- Carries a ball-shaped foot under a robot, and slides up and down in the body.
- Datum: the post's lower end. The foot's underside is 231 mm below it.
- A neck on the foot enters the lower end: 45.7 mm in diameter, 10 mm long.
- Guide: bore 50.8, 186.3 long, its lower end 341.2 mm above the wheels' lowest point.
- Below the guide sits a flange 18 high with an M6 bolt through its middle and an 8 mm buffer on top. With the buffer touching, the foot must stand 8, 23, 38, 58 or 78 mm above the wheels' lowest point.
- Above the guide a collar 18 high stands up to 38 mm clear at that moment.
- 660 N upward, 330 N sideways at the foot.
- Gritty water on the sliding face.
- 40 pieces a year.

Guide and neck call for 50 × 2 mm tube. I choose polished stainless 304: it slides in the guide as bought and needs only sawing, drilling and deburring. The higher settings bring unused holes into the guide, where a burr would score the bore.

**Holes.** With the buffer touching, the bolt is 341.2 − 8 − 9 = 324.2 mm up. Taking off 231 mm and each foot height puts the holes at 85, 70, 55, 35 and 15 mm from the lower end. They are 6.2 mm, through both walls.

**Length.** The lowest setting decides it. The post's end is then 239 mm up, and the collar's top 341.2 + 186.3 + 38 + 18 = 584 mm. A length of 354 mm reaches 593 mm, so the collar still has full hold.

**Strength.** Side drag bends the post by about 105 N m near the guide's mouth. At a section with holes, about 2900 mm³, that is roughly 35 MPa.

CAD program (CadQuery, mm):

```python
"""Ball post."""

import cadquery as cq

TUBE_D = 50
TUBE_WALL = 2
POST_FROM = 266
POST_TO = 620
COLLAR_H = 18
CLAMP_Z = 312
POST_SETTINGS = (-30, -15, 0, 20, 40, 70)  # foot heights against the 38 mm setting; the last, 108 mm, has its hole in the neck
INDEX_HOLE = 6.2


def pins(d, points, plane="XY", length=20):
    """Round bars through a plane, to cut holes with."""
    return cq.Workplane(plane).pushPoints(points).circle(d / 2).extrude(length / 2, both=True)


def tube(d, wall, length):
    return cq.Workplane("XY").circle(d / 2).circle(d / 2 - wall).extrude(length)


INDEX_Z = [CLAMP_Z + COLLAR_H / 2 - setting for setting in POST_SETTINGS]
POST_HOLES = [z - POST_FROM for z in INDEX_Z if z > POST_FROM]

post = tube(TUBE_D, TUBE_WALL, POST_TO - POST_FROM).cut(
    pins(INDEX_HOLE, [(0, z) for z in POST_HOLES], "XZ", 2 * TUBE_D)
)

result = post
```
